We need the rear half of the sleeve by which a hand lifts and presses a bottle-top pump. Heights start at the sleeve's lower end, diameters centre on the pump.

- Front half, PP, joined for good at the centre plane: 35.2 mm wide from 6 to 90 mm, flaring to Ø43.2 at 105 mm. Its foot is 34.5 mm wide at the end and swells to 35.9 mm at 1 mm. Tongues 15.5 to 16.4 mm from the axis reach 1.2 mm across, from 7 to 89 mm. Its roof is cut out to Ø34, and to Ø36.6 in the lower 1 mm.
- Piston mount: screws on by M34 × 1.5 and seats at 113 mm.
- Pump: the sleeve turns and slides 63 mm on a Ø16 jacket at its foot and a Ø27.5 stop ring inside. That ring is inserted through the top. With the sleeve raised, its upper edge is at 41 mm.

A 20 N side knock may strike at 113 mm. Splashes, 121 °C autoclave. 20,000 yearly.

This half carries the piston mount's thread and shares the guiding with the front. I mould it in PP with walls near 2 mm, so it welds to the PP front.

The threaded neck is whole on this half, so no weld crosses the thread. Its Ø36.6 foot lies under the front's roof, and once welded both halves carry it. The neck's bore narrows from 28.2 to 27.9 mm, which passes the 27.5 mm ring and leaves about 2 mm of wall under the thread.

The foot's hole has 0.15 mm a side on the jacket. Higher up, a rib 1.2 mm wide and the slanting flat on each side of it run about 0.15 mm clear of the stop ring, and guide the sleeve there. Recesses along both edges take the front's tongues.

A knock on the raised sleeve makes 20·(113 − 41) = 1.4 N·m. On the joined shell that is roughly 1440/(π·16²·2) = 0.9 MPa, which is little.

CAD program (CadQuery, mm):

```python
"""Sleeve rear."""

from math import radians, tan
import cadquery as cq

WALL = 2
DRAFT_ANGLE = 0.7
DRAFT = tan(radians(DRAFT_ANGLE))
JACKET_D = 16
SLEEVE_H = 105
FLARE_Z = 90
FLARE_D = 43.2
CROWN, CREASE, SHOULDER, FLANK = (0, -16.6), (8.6, -16), (16.6, -3.6), (17.6, 0)
FOOT_PLAY = 0.15
RAIL_Y = -13.9
POINTER_Z = 11
MOUNT_THREAD = 34
MOUNT_NECK = 8
MOUNT_BORE = 28
NECK_FOOT_D = 36.6


def rod(d, start, end):
    return cq.Workplane("XY", origin=(0, 0, start)).circle(d / 2).extrude(end - start)


def bar(xs, ys, zs):
    size = [abs(b - a) for a, b in (xs, ys, zs)]
    return cq.Workplane("XY").box(*size, centered=False).translate((min(xs), min(ys), min(zs)))


def peg(d, root, tip):
    """A round pin or core with draft, d across at its root."""
    return (
        cq.Workplane("XZ")
        .polyline([(0, root), (d / 2, root), (d / 2 - DRAFT * abs(tip - root), tip), (0, tip)])
        .close()
        .revolve(360, (0, 0, 0), (0, 1, 0))
    )


def between(low, high, reach=30):
    """The room between two levels that close in toward front and rear: draft for pieces that part at y = 0."""
    drop = reach * DRAFT
    return (
        cq.Workplane("YZ")
        .polyline([(-reach, low + drop), (0, low), (reach, low + drop), (reach, high - drop), (0, high), (-reach, high - drop)])
        .close()
        .extrude(reach, both=True)
    )


def sleeve_section(z, inset=0, flare=0):
    """Six-sided with a crowned front and back; at flare 1 it has become the circle at the sleeve's top."""
    facet = ((CREASE[0] + SHOULDER[0]) / 2, (CREASE[1] + SHOULDER[1]) / 2)
    quarter = [cq.Vector(*p) for p in (CROWN, CREASE, facet, SHOULDER, FLANK)]
    quarter = [p * ((1 - inset / 16) * (1 - flare)) + p.normalized() * ((FLARE_D / 2 - inset) * flare) for p in quarter]
    half = [(p.x, p.y) for p in quarter] + [(p.x, -p.y) for p in quarter[-2:0:-1]]
    points = half + [(-x, -y) for x, y in half]
    outline = cq.Workplane("XY", origin=(0, 0, z)).moveTo(*points[-1])
    for k in range(0, 16, 2):
        b, c = points[k], points[k + 1]
        outline = outline.threePointArc(b, c) if flare or k % 4 == 0 else outline.lineTo(*c)
    return outline.close()


def loft(sections, ruled=False):
    return cq.Workplane(obj=cq.Solid.makeLoft([section.val() for section in sections], ruled))


def sleeve_form(inset):
    start = inset or 6
    form = sleeve_section(start, inset).extrude(FLARE_Z - start)
    form = form.union(
        loft([sleeve_section(FLARE_Z + (SLEEVE_H - FLARE_Z) * k / 3, inset, flare) for k, flare in enumerate((0, 0.19, 0.59, 1))])
    )
    if not inset:
        form = form.union(loft([sleeve_section(0, 0.3), sleeve_section(1, -0.3), sleeve_section(6)], ruled=True))
    return form.intersect(between(inset, SLEEVE_H - inset))


def sleeve_shell():
    return sleeve_form(0).cut(sleeve_form(WALL)).cut(rod(JACKET_D + 2 * FOOT_PLAY, 0, 3))


def sleeve_neck():
    """Whole, on the rear shell; its foot is welded under the front shell's roof, so both carry it."""
    foot = rod(NECK_FOOT_D, SLEEVE_H - 3, SLEEVE_H).intersect(between(0, SLEEVE_H - WALL / 2))
    return (
        rod(MOUNT_THREAD, SLEEVE_H - 3, SLEEVE_H + MOUNT_NECK)
        .union(foot)
        .cut(between(0, SLEEVE_H - WALL))
    )


def neck_bore():
    """The stop ring goes in through it."""
    return peg(MOUNT_BORE + 0.2, SLEEVE_H + MOUNT_NECK, SLEEVE_H - 3)


def weld_lap(side, play=0):
    """A shear joint, as welded: the lap's outer face is fused to the rear shell."""
    return bar((side * (15.5 - 10 * play), side * 16.4), (0, 1.2 + play), (7 - play, FLARE_Z - 1 + play))


result = (
    sleeve_shell()
    .intersect(bar((-30, 30), (0, 30), (-1, SLEEVE_H + 1)))
    .union(sleeve_neck())
    .cut(weld_lap(1, 0.05))
    .cut(weld_lap(-1, 0.05))
    .cut(neck_bore())
    .union(bar((-0.6, 0.6), (-RAIL_Y, 15), (POINTER_Z, FLARE_Z)))  # runs on the stop ring
)
```
